Design the fixed half of the AC magnet that closes a small contactor. Origin: centre of the plane where the outer poles meet the armature; x runs back from it, z up, mm.

- Armature: 12 deep, with a centre pole at z ±4.5 and outer poles from z ±13 to ±18.5. It must drop off when the voltage goes.
- Coil: 7,300 turns at 230 V, 50 Hz; must hold 10.3 N of springs from 85 % voltage. Bobbin bore 12.4 x 9.4, end at x 10.8, outside z ±12.8.
- Case: guides at z ±18.6, only from x 5.4 to 6.6; rubber cushion at x 15.6.
- Two copper shading rings, 1.5 thick, outside 14.8 x 5.2, eye 12.4 x 2.7. Each surrounds part of an outer pole, below its face, and must stay put through hundreds of closings a day.
- The whole contactor may lose 3 W.
- 300,000 a year.

Peak flux is 230 / (4.44 x 50 x 7,300) = 0.142 mWb. The 9 x 12 mm centre leg carries it at 1.31 T. That leg alone pulls B²A/4µ0 = 37 N on average, and 27 N at 85 % voltage, against 10.3 N of springs.

Alternating flux would heat solid iron, so the core is a stack of 24 stamped sheets of M400-50A, 0.5 mm each, held by three rivets through the yoke. Half the flux returns each way, so the yoke needs only 4.8 mm: 1.23 T.

The outer faces are ground and stop the armature. The centre pole is 0.15 mm lower; this gap keeps leftover magnetism from holding the armature.

A groove 1.3 mm wide and 2.1 mm deep parts each outer pole, with 2.8 mm inside the ring and 1.4 mm outside it. The 1.5 mm ring lies 0.6 mm below the face, clear of the blow. Its outer bar is staked into a notch 0.35 mm deep. Beside groove and notch, 3.85 mm of iron remains in all, at 1.54 T over a short length.

CAD program (build123d, mm):

```python
"""Core. Here the outer pole faces lie at x = -4 and the yoke toward -x: x is -4 minus the brief's x."""

from build123d import *

FIT = 0.1
PLAY = 0.2
SIDES = (1, -1)
END_X = 19.6
STACK = 12
CENTRE_LEG = 9
OUTER_LEG = (13, 18.5)
CORE_X = -END_X
POLE_X = -4
RESIDUAL_GAP = 0.15
BOBBIN_X = (-14.8, 7.2)
RING_Z = 17.1
RING_W = 1.2
RING_T = 1.5
GROOVE_D = 2.1
STAKE_DEPTH = 0.3
TOOTH = 2 * (OUTER_LEG[1] - RING_Z)
RING_EYE = (STACK + 2 * PLAY, TOOTH - FIT)
RIVET_X = (END_X - BOBBIN_X[0]) / 2
RIVET_D = 1.6
CORE_RIVETS = [(-RIVET_X, z) for z in (-16, 0, 16)]


def patches(xs, width, z0, z1, sides=SIDES, mode=Mode.ADD):
    """Sketches a rectangle from z0 to z1 at each x, above and below the middle."""
    with Locations([(x, s * (z0 + z1) / 2) for x in xs for s in sides]):
        Rectangle(width, z1 - z0, mode=mode)


def band(x0, x1, height, mode=Mode.ADD):
    """Sketches a rectangle from x0 to x1 astride the middle."""
    with Locations(((x0 + x1) / 2, 0)):
        Rectangle(abs(x1 - x0), height, mode=mode)


def e_outline(back, yoke, face):
    """Sketches an E lamination."""
    band(back, face, 2 * OUTER_LEG[1])
    patches([(yoke + face) / 2], abs(face - yoke), CENTRE_LEG / 2, OUTER_LEG[0], mode=Mode.SUBTRACT)


stock = 0

face = POLE_X + stock
with BuildPart() as core:
    with BuildSketch(Plane.XZ):
        e_outline(CORE_X, BOBBIN_X[0], face)
        band(face - RESIDUAL_GAP, face, CENTRE_LEG, Mode.SUBTRACT)
        patches([POLE_X], 2 * GROOVE_D, RING_Z - TOOTH / 2 - RING_W - FIT, RING_Z - TOOTH / 2, mode=Mode.SUBTRACT)
        patches([POLE_X - GROOVE_D + (RING_T + FIT) / 2], RING_T + FIT, RING_Z + RING_EYE[1] / 2 - STAKE_DEPTH,
                OUTER_LEG[1], mode=Mode.SUBTRACT)
        with Locations(CORE_RIVETS):
            Circle(RIVET_D / 2, mode=Mode.SUBTRACT)
    extrude(amount=STACK / 2, both=True)

result = core.part
```
